A small gearmotor has to be held against the underside of a robot's 1.6 mm deck so that its wheel can't shift sideways. Take the datum on the deck, midway between two 2.2 mm holes at x ±9.25 mm, with y toward the wheel. Under the deck a pin's solder joint, 1.75 mm across, stands at x 13.8 mm, y -0.9 mm; for the other wheel it is at x -13.8 mm. The motor lies along y with a flat on the deck. Its can is 12 mm wide with round sides and 10 mm high over the flats. At y 7.1 mm begins the gearbox's rear plate, 12 × 10 mm with nearly square corners and 0.7 mm thick, with a 2.4 mm gap in front of it. Gears and posts fill that gap, except at its two lower corners outside the can's outline. The motor's stall torque is 29 mN m, and the wheel may push along y with 2 N. The assembly line stocks M2 × 6 screws and M2 nuts. The floor is 21.5 mm below; 20,000 a year.

The plate's corners stand out beyond the can's round sides, so they can locate the motor. The room for the can is round on its lower half. It ends in a shoulder at y 7.1, followed by a 1 mm slot for the plate and two 1 mm hooks. The motor is stopped both ways, with 0.3 mm of play.

At this volume it is injection moulded in ABS, with 0.5° of draft. The ears seat on the deck and the roof stands 0.1 mm clear of the can, so tightening the screws doesn't bend the saddle. Two crush ribs reach 0.05 mm into the can's place and take up that play.

The stall torque puts 29 / 18.5 = 1.6 N on each screw. The ears are 4 mm high with hexagon pockets for the nuts, each with three crush ribs to keep its nut in before the screw arrives. An M2 nut may be only 3.82 mm across its flats. Ribs that stand 0.05 mm into the 4 mm nut, like the can's, would leave 3.9 mm and wouldn't hold it. The nuts' ribs stand 0.15 mm in, which leaves 3.7 mm. The screw passes its nut by 0.4 mm.

The span over the ears is 25.2 mm, so the end of one ear clears the solder joint by 0.37 mm. The screws' play lets the bracket shift by 0.2 mm, which still leaves 0.17 mm. With a span of 25.8 mm the gap would be only 0.07 mm, and the ear could end up on the solder.

CAD program (CadQuery, mm):

```python
"""Motor bracket, drawn upside down: z = 0 on the deck's underside, z toward the floor."""

import math
import cadquery as cq

DRAFT = 0.5
SLOPE = math.tan(math.radians(DRAFT))
LEAD_IN = 0.3
MOTOR_W = 12
MOTOR_H = 10
SCREW_HOLE = 2.2
NUT_AF, NUT_H = 4, 1.6
BRACKET_W, BRACKET_L, BRACKET_WALL = 14.3, 11.5, 1.1
BRACKET_SPAN, BRACKET_EAR_W, BRACKET_EAR_H, BRACKET_PITCH = 25.2, 8.8, 4, 18.5  # the span keeps the ear's end off a solder joint
SADDLE_PLAY, ROOF_PLAY = 0.04, 0.1  # the ears seat on the deck, so the screws (0.05 N m) don't bend the saddle
CRUSH_D, CRUSH, SADDLE_RIB_X = 0.6, 0.05, 2.7  # crush ribs stand this far into the can's flat
NUT_PLAY, NUT_LEAD_IN, NUT_CRUSH = 0.1, 0.4, 0.15  # the nuts' ribs stand further in, to hold a nut of 3.82 across its flats too
SHOULDER_Y = BRACKET_L - BRACKET_EAR_W / 2  # the gearbox's rear plate stops here, which sets the track
PLATE_SLOT, HOOK_T, HOOK_X, HOOK_H = 1, 1, 4.6, 9.6  # two hooks key between the gearbox's plates and stop it outward


def bracket_block():
    """The saddle's outside, from partway along the can to the hooks' tips."""
    return (
        cq.Workplane("XY")
        .moveTo(0, -BRACKET_EAR_W / 2)
        .rect(BRACKET_W, BRACKET_L + PLATE_SLOT + HOOK_T, centered=(True, False))
        .extrude(MOTOR_H + BRACKET_WALL, taper=DRAFT)
        .faces(">Z")
        .edges("|Y")
        .fillet(0.6)
    )


def bracket_saddle():
    """The room for the motor's can, and the slot for the gearbox's rear plate."""
    r, top = MOTOR_W / 2 + SADDLE_PLAY, MOTOR_H + ROOF_PLAY
    flat = math.sqrt(r * r - (top - MOTOR_H / 2) ** 2)
    on_arc = (r * math.cos(math.radians(30)), MOTOR_H / 2 + r * math.sin(math.radians(30)))
    can = (
        cq.Workplane("XZ")
        .moveTo(0, 0)
        .lineTo(r + 0.06 + LEAD_IN, 0)
        .lineTo(r + 0.06, 0.8)
        .lineTo(r, MOTOR_H / 2)
        .threePointArc(on_arc, (flat, top))
        .lineTo(0, top)
        .close()
        .extrude(BRACKET_L, both=True)
    )
    rib = (
        cq.Workplane("XZ")
        .moveTo(SADDLE_RIB_X, MOTOR_H - CRUSH + CRUSH_D / 2)
        .circle(CRUSH_D / 2)
        .extrude(BRACKET_L, both=True)
    )
    slot = (
        cq.Workplane("XZ", origin=(0, SHOULDER_Y, 0))
        .polyline([(r + 0.06 + LEAD_IN, 0), (r + 0.1, 0.8), (r, top), (0, top), (0, 0)])
        .close()
        .extrude(-PLATE_SLOT)
    )
    return can.cut(rib).union(slot).mirror("YZ", union=True)


def nut_pockets():
    """Each has a lead-in, and three crush ribs for its nut."""
    flat = (NUT_AF + NUT_PLAY) / 2
    wide_flat = flat + NUT_LEAD_IN * math.tan(math.radians(10))
    to_corner = 1 / math.cos(math.radians(30))
    hexagon = cq.Sketch().regularPolygon(flat * to_corner, 6)
    mouth = cq.Sketch().regularPolygon(wide_flat * to_corner, 6)
    ribbed = (
        cq.Sketch()
        .regularPolygon(flat * to_corner, 6)
        .parray(NUT_AF / 2 - NUT_CRUSH + CRUSH_D / 2, 0, 360, 3)
        .circle(CRUSH_D / 2, mode="s")
        .reset()
    )
    lead_in = (
        cq.Workplane("XY", origin=(BRACKET_PITCH / 2, 0, BRACKET_EAR_H - NUT_LEAD_IN))
        .placeSketch(hexagon, mouth.moved(cq.Location(cq.Vector(0, 0, NUT_LEAD_IN))))
        .loft()
    )
    pocket = (
        cq.Workplane("XY", origin=(BRACKET_PITCH / 2, 0, BRACKET_EAR_H - NUT_H))
        .placeSketch(ribbed)
        .extrude(NUT_H - NUT_LEAD_IN)
        .union(lead_in)
    )
    return pocket.union(pocket.rotate((0, 0, 0), (0, 0, 1), 180))


# past the shoulder only the two hooks go on
past_shoulder = (
    cq.Workplane("XZ", origin=(0, SHOULDER_Y, 0))
    .polyline([
        (0, 0), (HOOK_X - SLOPE * HOOK_H, 0), (HOOK_X, HOOK_H),
        (BRACKET_W, HOOK_H), (BRACKET_W, 2 * MOTOR_H), (0, 2 * MOTOR_H),
    ])
    .close()
    .extrude(-BRACKET_L)
    .mirror("YZ", union=True)
)

ears = (
    cq.Workplane("XY")
    .placeSketch(cq.Sketch().rect(BRACKET_SPAN, BRACKET_EAR_W).vertices().fillet(BRACKET_EAR_W / 2 - 0.2).reset())
    .extrude(BRACKET_EAR_H, taper=DRAFT)
)

screw_holes = (
    cq.Workplane("XY", origin=(0, 0, -1))
    .rarray(BRACKET_PITCH, 1, 2, 1)
    .circle(SCREW_HOLE / 2)
    .extrude(BRACKET_EAR_H + 2)
)

result = (
    bracket_block()
    .cut(past_shoulder)
    .union(ears)
    .cut(bracket_saddle())
    .cut(nut_pockets())
    .cut(screw_holes)
)
```
